- Closes the end of a robot joint over its drive board. People work beside the arm and may brush against it.
- Datum: the housing's flat rim, 90 mm outside diameter, and its axis.
- Four M3 threads, 10 mm deep, stand in the rim at 41 mm radius, at 45° and every 90° from there.
- A silicone ring lies between rim and cap. It is 4.9 mm high when free and must be held at 4.0 mm, however hard the screws are turned. It has 5.4 mm eyes at the four threads.
- Plugs and wires stand up to 18 mm above the rim.
- Splashed with coffee and wiped daily; air up to 40 °C.
- Service staff take it off with a hex key.
- Make 2,400 a year, in white.

At 2,400 a year an injection mould pays, and PC-ABS gives a tough white skin without paint. The wall and roof are 2.2 mm. The inside of the roof lies 18.8 mm above the housing's rim, clear of the wires.

The ring must not depend on screw torque. Four stainless steel bushes therefore reach 4 mm below the cap's edge, through the ring's eyes, and stop on the housing. They hold the ring at 4.0 mm, with its 0.9 mm of bead squeezed flat, however hard the screws are turned. Moulded sleeves would do so only while the screws are turned gently. A sleeve's foot would have 11.9 mm² of plastic, which yields at about 50 MPa, or 600 N. An M3 screw reaches that at some 0.36 N m, and a hex key easily gives 1 N m.

Each bush reaches from the screw's head to the housing, 16.3 mm long with a 3.4 mm bore. It is 5.3 mm across in the 4 mm below the cap's edge and 4.7 mm above, where it is pressed into the column up to its shoulder. There it has 8.3 mm² of cold-drawn steel, which yields at about 400 MPa, or 3,300 N. The screws are of A2-70 stainless steel and yield first, at about 2,300 N. Their heads overlap the bushes by 0.4 mm all round, and so hold the cap down on the ring.

The bush's hole narrows from 4.78 mm at the edge to 4.68 under the head, which grips the bush's end by 0.02 mm. A tight press would strain the PC-ABS, and cleaners could then crack it. Moulded holes vary by more than 0.02 mm, so a drop of epoxy in the hole keeps the bush in when the cap is off. The program builds the moulding alone, without its bushes.

Each screw runs down a column inside the cap, 7 mm across at the edge and 8.7 at the roof. Its head sits in a pocket in the sloping edge. That bevel, nearly 7 mm wide and 2.5 high, takes the corner off where people brush past.

The outside narrows by 0.5 mm in diameter toward the top, and pockets, columns and holes taper too, so the moulding leaves its tool.

CAD program (CadQuery, mm):

```python
"""Large cap. The housing's rim, the brief's datum, lies at z = 52, and z points out through the cap."""

import cadquery as cq

HEAD = {2: 3.8, 2.5: 4.5, 3: 5.5, 4: 7, 5: 8.5, 6: 10}
RING_H = 4
CAP_BEVEL_W, CAP_BEVEL_H, CAP_SCREW_INSET, CAP_TAPER = 7, 2.5, 4, 0.25
CAP_WALL = 2.2
BOSS_D = 7
CAP_BUSH_D = 4.7  # steel bush, where it is pressed into its column

d = 90  # barrel
top = 52  # rim under the orange ring
cap_h = 17
cap_screw = (3, 25)

cap_z = top + RING_H
cap_top = cap_z + cap_h
cap_seat = cap_top - 1.7 - cap_screw[0]
cap_screw_r = d / 2 - CAP_SCREW_INSET


def chamfered(outline):
    """Corners (diameter, z) or (diameter, z, chamfer) of a turned piece, as points (radius, z)."""
    corners, points = [cq.Vector(c[0] / 2, c[1]) for c in outline], []
    for k, (corner, given) in enumerate(zip(corners, outline)):
        if len(given) > 2:
            beside = corners[k - 1], corners[(k + 1) % len(corners)]
            points += [corner + (other - corner).normalized() * given[2] for other in beside]
        else:
            points.append(corner)
    return [(p.x, p.y) for p in points]


def turned(outline):
    return cq.Workplane("XZ").polyline(chamfered(outline)).close().revolve()


def cones(bottom_r, top_r, height, z):
    """Cones on the bolt circle of the cap's screws."""
    cone = cq.Solid.makeCone(bottom_r, top_r, height)
    return (
        cq.Workplane("XY", origin=(0, 0, z))
        .polarArray(cap_screw_r, 45, 360, 4)
        .eachpoint(lambda loc: cone.moved(loc), True)
    )


head = HEAD[cap_screw[0]]
skin = (
    turned([(0, cap_z), (d, cap_z), (d - 2 * CAP_TAPER, cap_top - CAP_BEVEL_H),
            (d - 2 * CAP_BEVEL_W, cap_top), (0, cap_top)])
    .edges("%CIRCLE").edges(">>Z[1]").fillet(0.6)
    .cut(cones(head / 2 + 0.2, head / 2 + 0.3, cap_top - cap_seat, cap_seat))
)

inside = d - 2 * CAP_WALL
room = (
    turned([(0, cap_z), (inside, cap_z), (inside - 2 * CAP_TAPER, cap_top - CAP_WALL - 1.8, 1),
            (d - 2 * CAP_BEVEL_W - 1, cap_top - CAP_WALL), (0, cap_top - CAP_WALL)])
    .cut(cones(BOSS_D / 2, BOSS_D / 2 + 1, cap_h, cap_z))
)

# holes for the steel bushes, which pass through the ring and set its squeeze; each grips its bush just under the screw's head
bush_holes = cones(CAP_BUSH_D / 2 + 0.04, CAP_BUSH_D / 2 - 0.03, cap_h, cap_z)

result = skin.cut(room).cut(bush_holes)
```
